This is the link between shoulder and elbow of a robotic stand, 120 a year. From the shoulder axis, x runs along the link and y to the left. The shoulder reducer's output face is at y −130, with a 200 mm spigot and twelve M16 threads on a 260 mm circle. The elbow's is at x 1,150, y −215, with a 150 mm spigot and fifteen M12 threads on a 210 mm circle. Both reducers lie to the left, and their screws must be reached from the right. A balancer pulls with 26 kN at y −165, on a 45 mm pin 260 mm square off the link from the shoulder axis. A stop loads the shoulder with 23.6 kN m. A hose, leads and a cover, whose inside lies at y −542, are fixed along the right side. Sag moves the X-ray beam, so stiffness counts.

Stiffness and two offset hubs call for a closed box, and ductile iron cast over one long core gives it in one piece. The wall is 13 mm. The box narrows from 392 mm at the shoulder to 260 mm near the elbow, as the bending moment falls. Even if the whole 23.6 kN m acted at the slimmest part of the beam, just before the elbow hub, it would give about 23.6 × 10⁶ / 560,000 = 42 MPa, so strength is not the limit.

Each hub is a cup, open to the right, with a floor of 30 mm at the shoulder and 25 mm at the elbow. The reducer screws go in through the cups, and the core is held there too. A lug beside the shoulder hub carries the balancer's pin.

A rib 32 mm wide on the right side takes the threads for leads and cover, and a boss beside it takes the hose clamp's. Both hubs and the pin's seat are machined in one set-up, which keeps the axes parallel.

The part in CadQuery (millimetres):

```python
"""Upper arm."""

import math
import cadquery as cq

UPPER_ARM = 1150
STOCK = 4
FAR = 3000

PITCH = {6: 1, 8: 1.25, 10: 1.5}
TAP_DRILL = {6: 5, 8: 6.8, 10: 8.5}
CLEAR = {12: 13.5, 16: 17.5}  # ISO 273
STUD = 8
FACED = 16

BALANCER_LUG = 260
PIN_SEAT = 45
PIN_FACE = -187
ARM_SECTIONS = [(0, -240, -138, 196), (230, -320, -142, 182), (550, -380, -188, 150), (850, -380, -214, 130), (UPPER_ARM, -296, -222, 146)]  # x, outer y, inner y, half width
ARM_WALL, RIB_X, RIB_Y, RIB_HALF = 13, (470, 930), -425, 16
SHOULDER_FACE, SHOULDER_OUTER = -130, -245
ELBOW_FACE, ELBOW_OUTER = -215, -300
HUBS = [  # x, diameter, cup, face y, outer y, spigot bore, floor thickness
    (0, 410, 310, SHOULDER_FACE, SHOULDER_OUTER, 200, 30),
    (UPPER_ARM, 310, 256, ELBOW_FACE, ELBOW_OUTER, 150, 25),
]
SADDLE_X = 600
CLAMP_Y = -390
BEND = math.radians(8)  # above the saddle the hose turns toward the rib
ARM_CLAMP = (SADDLE_X + 24 + 24 * math.cos(BEND), 45 - 24 * math.sin(BEND))  # the slack loop over the elbow begins here


def rounded_outline(outline):
    """A face from corners (u, v, radius)."""
    face = cq.Face.makeFromWires(cq.Wire.makePolygon([cq.Vector(u, v, 0) for u, v, _ in outline], close=True))
    for u, v, radius in outline:
        if radius:
            corner = min(face.Vertices(), key=lambda c: (c.Center() - cq.Vector(u, v, 0)).Length)
            face = face.fillet2D(radius, [corner])
    return face


def bolt_groups(d, each, step, start=30):
    """Three groups of holes, between the three cranks or shafts of a drive."""
    angles = [math.radians(start + 120 * g + step * (k - (each - 1) / 2)) for g in range(3) for k in range(each)]
    return [(d / 2 * math.cos(a), d / 2 * math.sin(a)) for a in angles]


def disc(d, y0, y1, at):
    """Cylinders along y, from y0 to y1, at spots (x, z)."""
    return cq.Workplane("XZ", origin=(0, y0, 0)).pushPoints(at).circle(d / 2).extrude(y0 - y1)


def bore(d, depth, x, y, z, lead_in=1):
    """A bore from a face that looks along +y; its mouth has a lead-in."""
    r = d / 2
    return (
        cq.Workplane("XY", origin=(x, y, z))
        .polyline([(0, 0), (r + lead_in, 0), (r, -lead_in), (r, -depth), (0, -depth)])
        .close()
        .revolve(360, (0, 0), (0, 1))
    )


def threaded(m, bite, y, spots):
    """Tapped holes, drilled three pitches deeper."""
    depth = bite + 2 * PITCH[m]
    return disc(m, y, y + depth, spots).union(disc(TAP_DRILL[m], y, y + depth + 3 * PITCH[m], spots))


def arm_loft(wall):
    """The arm's beam, or its hollow; its sides have draft from the parting at z = 0."""
    sections = []
    for x, outer, inner, half in ARM_SECTIONS:
        a, b, h, lean = outer + wall, inner - wall, half - wall, half * math.tan(math.radians(2))
        face = rounded_outline([(a, 0, 0), (a + lean, -h, 30 - wall), (b - lean, -h, 16 - wall), (b, 0, 0), (b - lean, h, 16 - wall), (a + lean, h, 30 - wall)])
        plane = cq.Plane(origin=(x, 0, 0), xDir=(0, 1, 0), normal=(1, 0, 0))
        sections.append(face.moved(cq.Location(plane)).outerWire())
    return cq.Workplane(obj=cq.Solid.makeLoft(sections))


# casting
rib = (
    cq.Workplane("XY")
    .polyline([(RIB_X[0] - 90, -340), (RIB_X[0], RIB_Y), (RIB_X[1], RIB_Y), (RIB_X[1] + 70, -335)])
    .close()
    .extrude(RIB_HALF, both=True)
    .edges("|Z and <Y")
    .fillet(20)
)
lug = (
    cq.Workplane("XZ", origin=(0, PIN_FACE + STOCK, 0))
    .polyline([(-90, 170), (90, 170), (28, BALANCER_LUG + 46), (-28, BALANCER_LUG + 46)])
    .close()
    .extrude(PIN_FACE + STOCK - SHOULDER_OUTER)
    .edges("|Y and >Z")
    .fillet(30)
)
arm = (
    arm_loft(0)
    .union(rib)
    .union(disc(26, CLAMP_Y + 16, CLAMP_Y, [ARM_CLAMP]))
    .cut(arm_loft(ARM_WALL))
)
for x, d, cup, face, outer, spigot, grip in HUBS:
    arm = arm.union(disc(d, face + STOCK, outer, [(x, 0)]))
arm = arm.union(lug)

for x, d, cup, face, outer, spigot, grip in HUBS:
    floor = face - grip - STOCK
    arm = arm.cut(disc(cup, floor, -FAR, [(x, 0)]))
    # the hub opens into the hollow beam
    reach = d / 2 + 8
    top, bottom = floor - 4, outer + 20
    middle = x + reach / 2 if x == 0 else x - reach / 2
    arm = arm.cut(cq.Workplane("XY").box(reach, top - bottom, 140).translate((middle, (top + bottom) / 2, 0)))

# machined faces and bores
for x, d, cup, face, outer, spigot, grip in HUBS:
    arm = (
        arm.cut(disc(d + 4, face, face + FACED, [(x, 0)]))
        .cut(bore(spigot, grip, x, face, 0))
        .cut(disc(cup - 16, face - grip, face - grip - 2 * STOCK, [(x, 0)]))
    )
arm = (
    arm.cut(disc(100, PIN_FACE, PIN_FACE + FACED, [(0, BALANCER_LUG)]))
    .cut(bore(PIN_SEAT, PIN_FACE - SHOULDER_OUTER + 1, 0, PIN_FACE, BALANCER_LUG))
)

# through holes for the screws into the reducers
elbow_spots = [(UPPER_ARM + u, v) for u, v in bolt_groups(210, 5, 17)]
arm = (
    arm.cut(disc(CLEAR[16], SHOULDER_FACE + 1, SHOULDER_FACE - 30 - 1, bolt_groups(260, 4, 20)))
    .cut(disc(CLEAR[12], ELBOW_FACE + 1, ELBOW_FACE - 25 - 1, elbow_spots))
)

# tapped holes: cover, protective earth, hose clamp and saddle
arm = (
    arm.cut(threaded(6, STUD, RIB_Y, [(500, 0), (700, 0), (900, 0)]))
    .cut(threaded(6, 9, RIB_Y, [(570, 0)]))
    .cut(threaded(10, 12, CLAMP_Y, [ARM_CLAMP]))
    .cut(threaded(8, 12, RIB_Y, [(SADDLE_X, 0)]))
)

result = arm
```
